The rear member of a glazed lid hangs the lid on two bought hinges. Take the middle of its lower edge, on the outer face, as datum.

- Length 350 mm; it meets 9 mm thick side rails at 45 degrees, and all rails share one profile.
- Hinge centres: 125 mm to each side. Each leaf is 40 mm wide, 1.2 mm thick and reaches 18 mm up. Its two 2.8 mm holes are 13 mm either side of its centre and 8 mm up.
- Opened against its stop and pushed, the lid loads the two hinges together with 1.4 N m.
- Pane: 2 mm glass, underside 21.5 mm up, edge 5.5 mm in from the outer face, bedded in silicone with room to move.
- The inner face is seen whenever the lid is open, so no screw may break through.
- Height up to 35 mm; wooden look; dry indoor use; 20,000 a year.

Two things compete for the rail's thickness: hinge screws from outside and the pane's groove from inside. They are kept apart in height. The pilots are 8 mm up, and the groove starts at 21.5 mm.

The rail is 9 mm MDF with a printed, varnished grain, mitred at the ends. Each of the four screws takes 1.4 N m / (4 x 10 mm) = 35 N, with the lever measured to the leaf's far edge. Screws of 2.5 x 8 mm enter 6.8 mm into the face. Their pilots are 1.8 mm wide and 6.5 mm deep, and the drill's point reaches 7.0 mm. That leaves 2.0 mm, so the inner face stays whole.

The groove is 2.5 x 4.5 mm. It takes 3.5 mm of glass and leaves 1 mm beyond the edge. The top falls from 30 mm to 27.7 mm at 15 degrees, which lowers the rim beside the window.

The model, in CadQuery:

```python
"""Back rail."""

from math import radians, tan
import cadquery as cq

LENGTH = 350
BASE_H, LID_H = 45, 30
WALL, EASE = 9, 0.4
TOP_SLOPE, LIP = 15, 6  # the rails' tops slope in toward the pane, whose groove lies this far down
GLASS_T = 2
GROOVE_W, GROOVE_DEPTH = GLASS_T + 0.5, 4.5
GROOVE_Z = LID_H - LIP - GROOVE_W
POINT_ANGLE = 31
DRILL_POINT = tan(radians(POINT_ANGLE))
HINGE_X = 125
LEAF_HOLE_X = 13
LEAF_HOLE_Y = 8
PILOT_D = 1.8
PILOT_DEPTH = 6.5
PILOT_X = [hinge + hole for hinge in (-HINGE_X, HINGE_X) for hole in (-LEAF_HOLE_X, LEAF_HOLE_X)]


def drill(d, depth):
    """The hole that a twist drill leaves, from the origin down."""
    return (
        cq.Workplane("XZ")
        .polyline([(0, 0), (0, -depth - d / 2 * DRILL_POINT), (d / 2, -depth), (d / 2, 0)])
        .close()
        .revolve(360, (0, 0, 0), (0, 1, 0))
    )


RAIL_SECTION = [(0, EASE), (EASE, 0), (WALL, 0), (WALL, LID_H - (WALL - EASE) * tan(radians(TOP_SLOPE))), (EASE, LID_H), (0, LID_H - EASE)]


def mitred(length, section, channel_z, channel_w, channel_depth):
    """A mitred strip with its outer face on y = 0 and a channel along its inner face."""
    plan = (
        cq.Workplane("XY")
        .polyline([(-length / 2, 0), (length / 2, 0), (length / 2 - WALL, WALL), (-length / 2 + WALL, WALL)])
        .close()
        .extrude(BASE_H)
    )
    channel = (
        cq.Workplane("XY", origin=(0, WALL, channel_z))
        .box(length, 2 * channel_depth, channel_w, centered=(True, True, False))
    )
    return (
        cq.Workplane("YZ")
        .polyline(section)
        .close()
        .extrude(length / 2, both=True)
        .intersect(plan)
        .cut(channel)
    )


def rail(length):
    return mitred(length, RAIL_SECTION, GROOVE_Z, GROOVE_W, GROOVE_DEPTH)


strip = rail(LENGTH)
z = LEAF_HOLE_Y

pilot = drill(PILOT_D, PILOT_DEPTH).val()
pilots = (
    cq.Workplane("XZ")
    .pushPoints([(x, z) for x in PILOT_X])
    .eachpoint(lambda loc: pilot.moved(loc), useLocalCoordinates=True)
)
back = strip.cut(pilots)

result = back
```
